In the nose of a robot's wrist, a small flanged bearing on a gear's input shaft has to be kept from moving out. z runs from the gear's seat into the wrist, in mm.

- The wrist has a round recess, 45.2 across and 3 deep. Its first 1.1 is widened to 49.2 for an O-ring 45 × 1.5, which needs something to lie round.
- Bearing: 8 × 16 × 5, with a flange 18 across and 1.1 thick that rests on the recess's floor. Its inner ring turns.
- Gear: its flat face closes the recess at z 0, but only outside 43.1 diameter. A boss 10.5 across on its turning hub reaches in to the bearing.
- Push on the bearing: about 100 N.
- There is no space for screws of its own.
- Greased for life, 1,000 a year.

The gear is bolted down over the recess anyway, so it can hold a loose ring in place, and the ring holds the bearing.

The ring fills the recess's depth at 3 mm. At 45 mm outside it reaches 0.95 mm under the gear's face all round, drops into the recess with 0.2 mm of play, and gives the O-ring its inner wall.

On the inner side a counterbore, 18.4 mm across and 1.1 mm deep, takes the bearing's flange. The remaining lip has a 14 mm hole. It covers the flange from 14.6 to 18 mm, yet clears the turning boss by 1.75 mm. On that area of 87 mm² the push is about 1 MPa.

C45 steel keeps the narrow clamped edge from being crushed. The ring is turned, tumbled and blackened, and needs no drilling.

CAD program (OpenSCAD, mm):

```openscad
// J6 bearing retainer.

$fn = 96;

BEARING_RIM = [18, 1.1];                // the flange of an F688: diameter, width
RETAINER_D = 45;
RETAINER_T = 3;

EDGE = 0.3;
BORE_D = 14;
J6_BEARINGS = RETAINER_T - BEARING_RIM[1];
SEAT_D = BEARING_RIM[0] + 0.4;

module retainer() {
    rotate_extrude()
        polygon([
            [BORE_D / 2, 0],
            [RETAINER_D / 2, 0],
            [RETAINER_D / 2, RETAINER_T],
            [SEAT_D / 2, RETAINER_T],
            [SEAT_D / 2, J6_BEARINGS],
            [BORE_D / 2 + EDGE, J6_BEARINGS],
            [BORE_D / 2, J6_BEARINGS - EDGE]
        ]);
}

retainer();
```
